- One of four legs under an upright air tank, 1,600 a year.
- Above: a steel support ring, 280 mm outside radius, 10 mm thick, lower edge 120 mm above the floor. The leg carries it.
- Over the ring's outer face the tank's head begins 209 mm above the floor.
- Below: a square foot plate, 10 mm thick, flat on the floor and joined with a 4 mm fillet weld. Its centre lies 292 mm from the tank's axis, and its sides are turned 28° from the line to that axis.
- Load: 2.9 kN with the tank full of water, or 5.8 kN if the floor leaves only two legs bearing.
- Condensation drips down the tank; the leg must not fill with water.

Strength is not the problem here. A 76.2 mm square tube with a 4.76 mm wall has about 1,300 mm² of section, so 5.8 kN gives 4.5 MPa, and under 60 MPa where the ring rests. What matters is width: the tube has to lie under the ring and still leave part of itself outside it.

The leg is S235 stock tube, sawn to 180 mm. From 110 mm up, a notch of 280 mm radius is milled to the ring's outside. The ring stands on the ledge, so the weight does not hang on the welds alone. The remaining 70 mm rises beside the ring for the upright welds and ends 19 mm below the head. The notch is open at the top, so the cutter reaches it freely.

That also leaves the tube open to drips. An 8 mm weep hole in the inner side starts 4 mm above the foot, at the weld's toe.

The part in build123d (millimetres):

```python
"""Leg. Its lower end is at z = 0, on top of the foot plate and 10 mm above the floor."""

from build123d import *

SKIRT_R, SKIRT_Z = 280, 120
LEG_R = 292
LEG_ANGLE = 28
LEG_W, LEG_WALL, LEG_CORNER, LEG_L = 76.2, 4.76, 9.5, 180  # 3 x 3 x 3/16 in square tube
FOOT_T = 10
WEEP_HOLE, WEEP_Z = 8, 8  # in the leg's inner side, at the toe of the foot's 4 mm fillet
LEDGE = SKIRT_Z - FOOT_T  # the skirt stands in a notch of each leg
UP = (Align.CENTER, Align.CENTER, Align.MIN)

with BuildPart() as leg:
    with BuildSketch():
        RectangleRounded(LEG_W, LEG_W, LEG_CORNER)
        offset(amount=-LEG_WALL, mode=Mode.SUBTRACT)
    extrude(amount=LEG_L)
    with Locations(Rot(0, 0, LEG_ANGLE) * Pos(0, LEG_R, LEDGE)):
        Cylinder(SKIRT_R, LEG_L, align=UP, mode=Mode.SUBTRACT)
    with Locations(Pos(0, 0, WEEP_Z) * Rot(-90, 0, 0)):
        Cylinder(WEEP_HOLE / 2, LEG_W, align=UP, mode=Mode.SUBTRACT)

result = leg.part
```
